- One side wall of a robot's equipment bay, joining the two aluminium cross tubes. Datum: mid-length and mid-height of the wall.
- The tubes are 76.2 mm high and stand 368.3 mm apart. The wall lies against their sawn ends, where 2.5 mm of each tube's edge is free beside a cover plate.
- The floor's underside is level with the tubes'. It is 3.04 mm thick and has three tabs, 30 mm wide at 110 mm pitch, that reach 3.04 mm out past the tubes' ends.
- A charge jack with an M8 thread sits 60 mm forward of the datum, and an antenna on a 6.35 mm stud 10 mm behind it, both at mid-height.
- Load: 140 N down at mid-length, over a 470 mm span.
- 60 a year; lengths change with customers' orders.

One flat laser-cut plate is enough here, and another length needs only another cutting file. It is 3.04 mm 5052-H32, which welds to both tubes and floor and makes the tabs end flush with its outer face.

The plate is 372.3 mm long, so it laps 2 mm over each tube's end. That gives the weld an edge to sit on and leaves 0.5 mm to the cover plate. Its height matches the tubes at 76.2 mm.

Three notches in the lower edge take the floor's tabs with 0.2 mm of play along the wall, so the parts place each other in the welding jig.

Above the notches 73 mm of height is left. The bending moment is 140 x 470/4 = 16,450 N mm, and the stress about 6 MPa.

The jack's hole is 8.2 mm and the antenna's 6.5 mm, both cut in the same pass.

The part in build123d (millimetres):

```python
"""Switch rail. The right rail, with the holes for charge jack and antenna"""

from build123d import *

CUT = Mode.SUBTRACT
WHEELBASE = 469.9
PLATE = 3.04
TUBE_W = 101.6
TUBE_H = 76.2
BAY_L = WHEELBASE - TUBE_W
RAIL_LAP = 2
TAB_W, TAB_PITCH, TAB_PLAY = 30, 110, 0.2  # floor tabs in the rails
JACK_Y, ANTENNA_Y, JACK_HOLE, ANTENNA_HOLE = -60, 10, 8.2, 6.5


def make_side_rail():
    with BuildPart() as rail:
        with BuildSketch():
            Rectangle(BAY_L + 2 * RAIL_LAP, TUBE_H)
            with Locations((0, (PLATE - TUBE_H) / 2)), GridLocations(TAB_PITCH, 0, 3, 1):
                Rectangle(TAB_W + TAB_PLAY, PLATE, mode=CUT)
        extrude(amount=PLATE)
    return rail.part


blank = make_side_rail()
with BuildPart() as rail:
    add(blank)
    with BuildSketch():
        with Locations((JACK_Y, 0)):
            Circle(JACK_HOLE / 2)
        with Locations((ANTENNA_Y, 0)):
            Circle(ANTENNA_HOLE / 2)
    extrude(amount=PLATE, mode=CUT)

result = rail.part
```
